The fixed axle of a hub motor lies in a slot in the underside of a steel block and must be clamped there from below. The block is 30 mm wide along the axle and 50 mm long, with two M6 threads 34 mm apart, one each side of the axle. The axle is 20 mm in diameter with flats 16 mm apart; its lower flat, 12 mm wide, stands 0.5 mm proud of the block. The motor turns against the clamp with up to 30 N m, and the wheel's offset rocks the axle with 42 N m. Between that flat and the robot's ground clearance there are 12 mm. The yearly need is 1,000, for dry factory floors.

The clamp must outlast both moments. Torque acts on the flat at a lever of about 8 mm: 30 / 0.008 = 3.75 kN. Rocking over some 20 mm of the block's width adds about 2.1 kN. Two M6 screws at 6 kN each give 12 kN.

Those screws bend the cap over the axle. From screw to flat edge is 17 − 6 = 11 mm, so the moment is 66 N m. A 30 × 8 mm section sees 206 MPa, which S355 bears. At 6 mm it would see 367 MPa and yield. With a low button head, 8 mm still fits the 12 mm of height.

The cap is a laser-cut plate of 30 × 58 mm with 5 mm corners and two 6.6 mm holes. It stays flat: the proud axle leaves the 0.5 mm gap, so the screws always pull on the axle and not on the block.

CAD program (OpenSCAD, mm):

```openscad
// Axle cap.

$fn = 96;

block_w = 30;
block_l = 50;
block_screws = 34;
axle_cap_t = 8;
clear_m6 = 6.6;  // clearance hole
corner_r = 5;
eps = 0.01;

module rounded_rectangle(w, l, r) {
    offset(r = r)
        square([w - 2 * r, l - 2 * r], center = true);
}

module axle_cap() {
    difference() {
        linear_extrude(height = axle_cap_t)
            rounded_rectangle(block_w, block_l + 8, corner_r);

        for (y = [-block_screws / 2, block_screws / 2])
            translate([0, y, -eps])
                cylinder(d = clear_m6, h = axle_cap_t + 2 * eps);
    }
}

axle_cap();
```
